The crossing arms of a lift table turn on a pin at either side. A plain bearing is needed between pin and inner arm.
- The arm's hub is 80 mm in diameter and 93 mm long, bored to 48 mm.
- The pin is hardened and ground to 39.75 mm. It comes from the outer arm and reaches 75.5 mm into the hub; nothing supports its far end.
- The outer arm's hub, also 80 mm across, faces this one at a distance of 3.5 mm. The bearing keeps the two apart, with 0.5 mm of end play.
- Load: 55 kN radial at the start of a lift. The joint swings through 41° in about 20 s.
- Grease arrives through the pin. Wood dust all round.
- 300 a year.

Slow swinging under a heavy load, with grease and dust, suits phosphor bronze on a hardened pin.

Length decides this bush. The pin is held from one side, so it tilts and presses hardest at the mouth. A body of 72 mm and a 3 mm flange use nearly all of the pin's reach. The mean pressure is 55,000 / (75 x 40) = 18 MPa. With rigid parts the peak at the mouth is four times that, about 73 MPa. That is high for bronze, so wear there has to be tested; half the length would double it.

The flange, 70 mm across, is the thrust washer: 3 mm of the 3.5 mm gap, which leaves the end play.

The seat is turned to 48.07 mm for a press fit. Pressing closes the bore by about 0.06 mm, so it is turned to 40.06 and ends at 40.00. Seat and bore are cut in one chucking, to run true.

CAD program (FreeCAD, mm):

```python
"""Centre bush."""

import FreeCAD as App
import Part
from FreeCAD import Vector

CENTRE_PIN_D = 40
CENTRE_BUSH = (48, 72, 70, 3)
BUSH_PRESS, BUSH_CLOSE = 0.07, 0.06  # a bush's interference, and what its bore loses as it is pressed in


def turned(profile):
    """A profile of (radius, z), revolved about z."""
    points = [Vector(r, 0, z) for r, z in profile]
    half = Part.Face(Part.makePolygon(points + points[:1]))
    return half.revolve(Vector(0, 0, 0), Vector(0, 0, 1), 360)


bore = CENTRE_PIN_D
size = CENTRE_BUSH

seat, length, rim, t = size
a, b = (bore + BUSH_CLOSE) / 2, (seat + BUSH_PRESS) / 2
bush = turned([(a + 0.5, t), (rim / 2, t), (rim / 2, 0), (b, 0), (b, 1 - length), (b - 0.5, -length), (a + 0.5, -length), (a, 0.5 - length), (a, t - 0.5)])

result = bush
Part.show(result)
```
